A shelf under a tilting carrier holds two geared drives, which hang from it on bolts. This part props the shelf from above. Datum: the corner between the carrier plate's face and the shelf's upper face; distances run out from the plate and up from the shelf.

The shelf reaches 94 mm out. A horizontal plate lies overhead, its underside 83.5 mm up. At 77 mm out stands the back of a cross channel, whose underside is 63.5 mm up and runs on to 117 mm out.

Each drive hangs on two bolts 60 mm apart, 54 mm out. At peak torque one pulls with up to 3 kN and the other pushes with about 1 kN. One prop stands between each pair, and sockets on the bolt heads leave it 32 mm of width. Outdoors; 80 a year.

The bolts' forces bend the shelf up and down, and the stiffest thing nearby is the channel above. A flat plate on edge, about midway between the bolts, joins the two directly. It is laser-cut from 8 mm S355 and welded to shelf and channel. That leaves about 12 mm on each side for the sockets and the welder.

The outline follows its neighbours. It fills the corner at the carrier plate up to the overhead plate, 83.5 mm high, and steps down to 63.5 mm at the channel's back. From there it runs 34 mm along under the channel, to 111 mm out, and stops 6 mm short of the channel's edge. At the shelf it ends 90 mm out, 4 mm short, for the same reason: a fillet weld can run round the end.

Over that 90 mm foot, 3 kN makes only about 4 MPa. The bolts also rock the shelf about the plate: 3 kN down on one side and 1 kN up on the other, each 30 mm away, make 120 N m. If the plate alone took that across its 8 mm thickness, it would see 125 MPa (120,000 N mm over 90 x 8² / 6 = 960 mm³), about a third of the yield strength of S355. The part is there for stiffness, not strength.

The model, in FreeCAD:

```python
"""Rib. X runs toward the carrier plate, Y up, and the thickness along Z; the brief's datum corner lies at X -71, Y -170."""

import FreeCAD as App
import Part
from FreeCAD import Vector

CENTRE_T = 10
SEAT_SINK = 1.5
GEAR_T = 19
GEAR_BACK = SEAT_SINK - CENTRE_T
GEAR_Y = GEAR_BACK - GEAR_T
OUTER_T = 26
SLEW_STEP = 4
CARRIER_T = 15
SLEW_Y = GEAR_Y - OUTER_T - SLEW_STEP
CARRIER_BACK = SLEW_Y + SEAT_SINK
CARRIER_Y = CARRIER_BACK - CARRIER_T
ROD_Z = -84
CHANNEL_H = 45
CHANNEL_D = 40
CHANNEL_BACK = -148
WEB_T = 5
RIB_T = 8
SHELF_Z = -170
SHELF_FRONT = -165

top, step = ROD_Z - WEB_T / 2, ROD_Z - CHANNEL_H / 2
points = [
    Vector(CARRIER_Y, SHELF_Z, 0),
    Vector(CARRIER_Y, top, 0),
    Vector(CHANNEL_BACK, top, 0),
    Vector(CHANNEL_BACK, step, 0),
    Vector(CHANNEL_BACK - CHANNEL_D + 6, step, 0),
    Vector(SHELF_FRONT + 4, SHELF_Z, 0),
]
profile = Part.Face(Part.makePolygon(points + points[:1]))

result = profile.extrude(Vector(0, 0, RIB_T))
Part.show(result)
```
